This insulator holds three live contacts in a servo motor's frame, under a removable plug. Origin: middle of the plug's pad; x right, y rearward, heights from the pad.
- Seat: 15.6 × 15.8, corners 1.8, 1 deep.
- Contacts: 0.8 wire at x −5.1, −2.1 and 0.9, y 2.7, up to 5.5. At 2.3 below the pad they run 3.75 rearward, then down. Fitting pushes them upwards; they must not shift.
- Well below, lined with plastic: 9.3 wide inside, centred at x −2.1, from y 1.65 to 7.25. Its floor is 2.8 below the pad as far back as y 4.65; behind that it is open.
- Earth pin at (4.3, −0.6): 4 mm washer, tip at 6.2.
- One M2 screw at (−0.3, −2.2), with a 4 mm washer.
- Locating dowel, 2.02, at (−6.0, −3.9), flush with the pad.
- Plug: cavity 13.2 × 11, contact block from 2.2 up. Turned round, it must touch no contact.
- 200 V, flame-retardant.
- 30,000 a year.

Glass-filled PBT, rated V0, insulates 200 V and moulds all of this in one shot.

A 1 mm flange fills the seat with 0.1 mm of play. Its right edge is 0.5 mm shorter, so the gate's stub stays off the frame. It has holes for the earth pin, screw and dowel.

A tower 2.2 mm high surrounds the three contacts and meets the plug's contact block. It stops at y 1.2, and at 2.2 on the right, so that washer and screw head have room in front of it.

The key is 7 mm high, above the earth pin's 6.2. A reversed plug lands on it before anything touches.

Underneath, a comb 8.8 mm wide has three slots of 1 mm. The rearward run of each contact lies in one, against its roof, so the upward push of fitting ends there. The comb holds nothing downwards, and the 0.9 mm holes are loose on the 0.8 mm wire. Epoxy in the holes therefore fixes the contacts against the push of the plug, and seals them too.

CAD program (OpenSCAD, mm):

```openscad
// Power receptacle.

$fn = 96;
eps = 0.01;

SIDE = 40;
HALF = SIDE / 2;
LEAD_IN = 0.3;
GATE_ROOM = 0.5;  // a moulding's gated face stands back so far, as room for the vestige
M2_CLEAR = 2.4;
POWER_X = 7.5;
POWER_Y = 23.4;
POWER_SEAT = [15.6, 15.8, 1.8];
POWER_WELL_X = 5.4;
SEAT_DEPTH = 1;
DOWEL_CLEAR = 2.2;
STATOR_DOWEL_X = 1.5;
STATOR_DOWEL_Y = 19.5;
SHEET_T = 0.35;
SHEETS = 39;  // counted off to the stack's length, within half a sheet
STACK_Y = 11.75;
STACK_L = SHEETS * SHEET_T;
STACK_END = STACK_Y + STACK_L;
INSULATOR_H = 2.9;
STAR_T = 0.8;
STAR_Y = STACK_END + INSULATOR_H;
KEY_PLAY = 0.1;
PHASE_PITCH = 3;
PHASE_STAND = 0.75;  // the contacts' legs pass PHASE_STAND behind the circuit board on the motor's winding
PHASE_XS = [for (k = [-1:1]) POWER_WELL_X + k * PHASE_PITCH];
PHASE_Y = STAR_Y + STAR_T + PHASE_STAND;
MOULD_DRAFT = 0.6;
POWER_HOOD = [16.4, 13.2, 34];  // width, length, top
HOOD_WALL = 1.1;
TOWER_H = 2.2;
POWER_PIN_Y = 2.7;
CONTACT_RUN = -2.3;
CONTACT_BEND_R = 1.2;
POWER_PINS = [for (x = PHASE_XS) [x - POWER_X, POWER_PIN_Y]];
CONTACT_CRANK = PHASE_Y - POWER_Y - POWER_PIN_Y;
COMB_W = 8.8;
COMB_SLOT = 1;
COMB_END = -2.6;
EARTH_PIN = [4.3, -0.6];
EARTH_ROOM_D = 4.4;
RECEPTACLE_SCREW = [-0.3, -2.2];
TOWER_FRONT = 1.2;
TOWER_STEP = [2.1, 2.2];
POWER_PIN_D = 0.8;
POWER_PIN_HOLE_D = 0.9;
KEY_H = 7;  // above every pin: a plug that is turned round stops on the key before a contact meets, IEC 61984
POWER_KEY = [[-3.6, 0.4], [2, 2]];
PLUG_PLAY = 0.1;

STATOR_DOWEL = [STATOR_DOWEL_X - POWER_X, STATOR_DOWEL_Y - POWER_Y];  // from the middle of the plug pad

// The room inside a plug's hood: width, length, corner.
function socket_size(hood) =
    [hood[0] - 2 * HOOD_WALL - 1, hood[1] - 2 * HOOD_WALL, HOOD_WALL + 0.5];

function smaller(size, by) = [size[0] - 2 * by, size[1] - 2 * by, size[2] - by];

module rounded_rectangle(size) {
    offset(r = size[2])
        square([size[0] - 2 * size[2], size[1] - 2 * size[2]], center = true);
}

module plug_key(place, size) {
    bevel = 2 * KEY_PLAY;
    shoulder = KEY_H - bevel;
    drafted = [for (s = size) s - 2 * shoulder * tan(MOULD_DRAFT)];
    top = [for (s = size) s - 2 * KEY_H * tan(MOULD_DRAFT) - 2 * bevel];
    translate(place)
        hull() {
            linear_extrude(shoulder, scale = [drafted[0] / size[0], drafted[1] / size[1]])
                square(size, center = true);
            translate([0, 0, -eps])
                linear_extrude(KEY_H + eps)
                    square(top, center = true);
        }
}

// the tower's outline behind y = front, as far as x = right
module tower_outline(right, front) {
    intersection() {
        rounded_rectangle(smaller(socket_size(POWER_HOOD), PLUG_PLAY));
        translate([-HALF, front])
            square([HALF + right, HALF]);
    }
}

module tower_block(right, front) {
    translate([0, 0, -eps])
        hull() {
            linear_extrude(TOWER_H - LEAD_IN + eps)
                tower_outline(right, front);
            linear_extrude(TOWER_H + eps)
                offset(delta = -LEAD_IN)
                    tower_outline(right, front);
        }
}

module flange() {
    seat = smaller(POWER_SEAT, PLUG_PLAY);
    translate([0, 0, -SEAT_DEPTH])
        linear_extrude(SEAT_DEPTH)
            difference() {
                translate([-GATE_ROOM / 2, 0])
                    rounded_rectangle([seat[0] - GATE_ROOM, seat[1], seat[2]]);
                for (hole = [[EARTH_PIN, EARTH_ROOM_D], [RECEPTACLE_SCREW, M2_CLEAR], [STATOR_DOWEL, DOWEL_CLEAR]])
                    translate(hole[0])
                        circle(d = hole[1]);
            }
}

module comb() {
    depth = CONTACT_CRANK - 2 * CONTACT_BEND_R;
    slot_top = CONTACT_RUN + POWER_PIN_D / 2;
    translate([POWER_WELL_X - POWER_X, POWER_PIN_Y + CONTACT_CRANK / 2, 0])
        difference() {
            translate([-COMB_W / 2, -depth / 2, COMB_END])
                cube([COMB_W, depth, -SEAT_DEPTH - COMB_END + eps]);
            for (k = [-1:1])
                translate([k * PHASE_PITCH - COMB_SLOT / 2, -CONTACT_CRANK / 2, COMB_END - eps])
                    cube([COMB_SLOT, CONTACT_CRANK, slot_top - COMB_END + eps]);
        }
}

difference() {
    union() {
        // tower round the phase pins; the screw's head and the earth pin stand before it
        tower_block(TOWER_STEP[0], TOWER_FRONT);
        tower_block(HALF, TOWER_STEP[1]);
        plug_key(POWER_KEY[0], POWER_KEY[1]);
        // flange; its gated edge stands clear of the seat's wall
        flange();
        // comb that the cranks of the contacts stop in
        comb();
    }
    for (pin = POWER_PINS)
        translate([pin[0], pin[1], -SEAT_DEPTH - eps])
            cylinder(d = POWER_PIN_HOLE_D, h = SEAT_DEPTH + TOWER_H + 2 * eps);
}
```
